Inside a flexible steel cup, six M4 x 12 screws of 5.1 kN each must press the cup's boss onto an output hub; this part spreads their force, centres cup and hub on each other and closes their common bore against grease. With z = 0 on the boss, the stack ahead is the 2.4 mm boss with an 11 mm bore, a 0.1 mm shim with an 11.2 mm bore and the hub with an 11 mm bore, which must stay free beyond z = -6.5 for another part. The boss is 23 mm across and a thin diaphragm flexes outside it, the screws stand on 17 mm from 30° and must enter the hub by 6 mm, and 2.5 mm dowels at 0° and 180° stand 1 mm proud of the boss. The yearly number is 20,000.

C45 turned from bar is strong enough under the screw heads, and only the locating spigot needs grinding. At 10.99 mm it has 0.01 mm of play in the 11 mm bores. It is 6.5 mm long, so it passes boss and shim, enters the hub by 4 mm and stops at the limit.

The screw length sets the plate: 12 - 6 - 0.1 - 2.4 = 3.5 mm. The plate is 27.5 mm across. Beyond the 23 mm boss its face slopes away to 1 mm clear, with a 1 mm edge radius, so that it does not press on the flexing diaphragm.

An 8 mm blind bore hollows the spigot; about 1 mm of metal at its drill point still shuts the passage. Grease could creep past the spigot's play and along the screws, so both go in with threadlocker, which seals them. Pockets 2.6 mm wide and 1.4 mm deep clear the dowels and keep them from backing out.

CAD program (CadQuery, mm):

```python
"""Clamp ring. Presses the cup's boss onto the hub, centres both, keeps the dowels in and shuts the centre bore; z = 0 lies on the boss."""

from math import radians, tan
import cadquery as cq

BORE_STEP_Y = 9.4
CUP_Y = 13.5
EDGE = 0.3  # lead-in chamfer
PILOT_PLAY = 0.01  # comes off the locating spigot, which is ground
DOWEL_PLAY = 0.1
DRILL_POINT = 140
CLEARANCE = {2: 2.2, 2.5: 2.9, 3: 3.4, 4: 4.5}
HUB_BORE = 11  # H7, takes the spigot
CUP_PCD, CUP_SCREWS, CUP_THREAD = 17, 6, 4
CUP_DOWEL_COUNT = 2  # they only clock shim, cup and clamp ring, which the spigot alone centres
CUP_DOWEL_D = 2.5
BOSS_D, BOSS_H = 23, 2.4
CLAMP_D, CLAMP_H = 27.5, 3.5
CLAMP_RELIEF, CLAMP_EDGE_R = 1, 1  # outside the boss its face falls away from the diaphragm
CLAMP_BORE, CLAMP_FLOOR_Z, CLAMP_POCKET = 8, 1, 1.4
CLAMP_Y = CUP_Y + BOSS_H
CLAMP_SPIGOT_H = CLAMP_Y - BORE_STEP_Y


def half_section(*corners):
    """The sketch of a turned piece, from its (diameter, z) corners."""
    return cq.Workplane("XZ").polyline([(d / 2, z) for d, z in corners]).close()


def drilled(d, depth):
    """The room of a blind hole with its drill point, from z = 0 up."""
    point = d / 2 / tan(radians(DRILL_POINT / 2))
    return half_section((0, 0), (d, 0), (d, depth), (0, depth + point)).revolve(360, (0, 0, 0), (0, 1, 0))


spigot_d = HUB_BORE - PILOT_PLAY
ring = (
    half_section(
        (0, -CLAMP_SPIGOT_H), (spigot_d, -CLAMP_SPIGOT_H), (spigot_d, 0), (BOSS_D, 0),
        (CLAMP_D, CLAMP_RELIEF), (CLAMP_D, CLAMP_H), (0, CLAMP_H))
    .revolve(360, (0, 0, 0), (0, 1, 0))
    .cut(drilled(CLAMP_BORE, CLAMP_SPIGOT_H + CLAMP_FLOOR_Z).translate((0, 0, -CLAMP_SPIGOT_H)))
)
ring = (
    ring.edges("%CIRCLE")
    .filter(lambda e: abs(2 * e.radius() - BOSS_D) < 0.001)
    .fillet(CLAMP_EDGE_R)
)
ring = ring.faces("<Z").edges().chamfer(EDGE)
ring = (
    ring.faces(">Z").workplane(origin=(0, 0, CLAMP_H))
    .polarArray(CUP_PCD / 2, 180 / CUP_SCREWS, 360, CUP_SCREWS)
    .hole(CLEARANCE[CUP_THREAD])
)
pocket = drilled(CUP_DOWEL_D + DOWEL_PLAY, CLAMP_POCKET).val()
ring = ring.cut(
    cq.Workplane("XY")
    .polarArray(CUP_PCD / 2, 0, 360, CUP_DOWEL_COUNT)
    .eachpoint(lambda loc: pocket.moved(loc))
)

result = ring
```
